We need an end stop that holds a polyurethane buffer, 40 or 30 mm across, on an M8 stud 12 mm long. It stands on the flat wall of a steel beam, 10 mm thick in one place and 8 mm in another, between two guide rails. There is 31 mm free on either side of its centre line.

What hits the buffer is the edge of a moving plate. On one axis the edge lies 47.5 to 67.5 mm above the beam, on the other 41.5 to 61.5 mm, and the same stop must suit both. The harder hit is 234 kg at 0.94 m/s; with the buffer squeezed by 20 mm it peaks at 10.4 kN. It has to be removable from above. Make it for 160 pieces a year, in oily air.

Both plate edges cover the band from 47.5 to 61.5 mm, so the buffer's M8 thread sits at 56 mm. The post is a plain block, 50 mm wide to fit between the rails, 75 mm high and 40 mm deep.

The blow tries to tip it over its rear edge. I therefore set the two M8 screws 29 mm from that edge, toward the buffer. They take 10.4 kN x 56 / 29 = 20 kN, 10 kN each, about half the proof load of a class 8.8 screw. In a full-speed hit the post may slip by up to 1 mm, the play of an 8 mm screw in its 9 mm hole, before the screws bear.

Counterbores 15 mm deep leave 60 mm under the heads, so M8 x 70 screws reach 10 mm into the beam. Milled 6061-T6 is quick to cut at this number, and anodising stands the oil.

CAD program (CadQuery, mm):

```python
"""Stop post."""

import cadquery as cq

CLEARANCE = {3: 3.4, 4: 4.5, 5: 5.5, 6: 6.6, 8: 9, 12: 13.5, 16: 20}  # the clearance hole for each screw size
COUNTERBORE = {5: 10, 6: 11, 8: 15}

STOP_HEIGHT = 75
STOP_SEAT = 15
STOP_T = 40
BUFFER_Z = 56
POST_WIDTH, STOP_HEEL = 50, 29  # the screws stand this far from the edge that a blow tips a stop over

# A stop lies on its back, with its foot on y = 0.
result = (
    cq.Workplane("XY")
    .box(POST_WIDTH, STOP_HEIGHT, STOP_T, centered=(True, False, False))
    .edges("|Z")
    .fillet(1)
    .copyWorkplane(cq.Workplane("ZX", origin=(0, STOP_HEIGHT, STOP_HEEL)))
    .pushPoints([(0, -15), (0, 15)])
    .cboreHole(CLEARANCE[8], COUNTERBORE[8], STOP_SEAT)
    .copyWorkplane(cq.Workplane("XY", origin=(0, BUFFER_Z, STOP_T)))
    .hole(8)
)
```
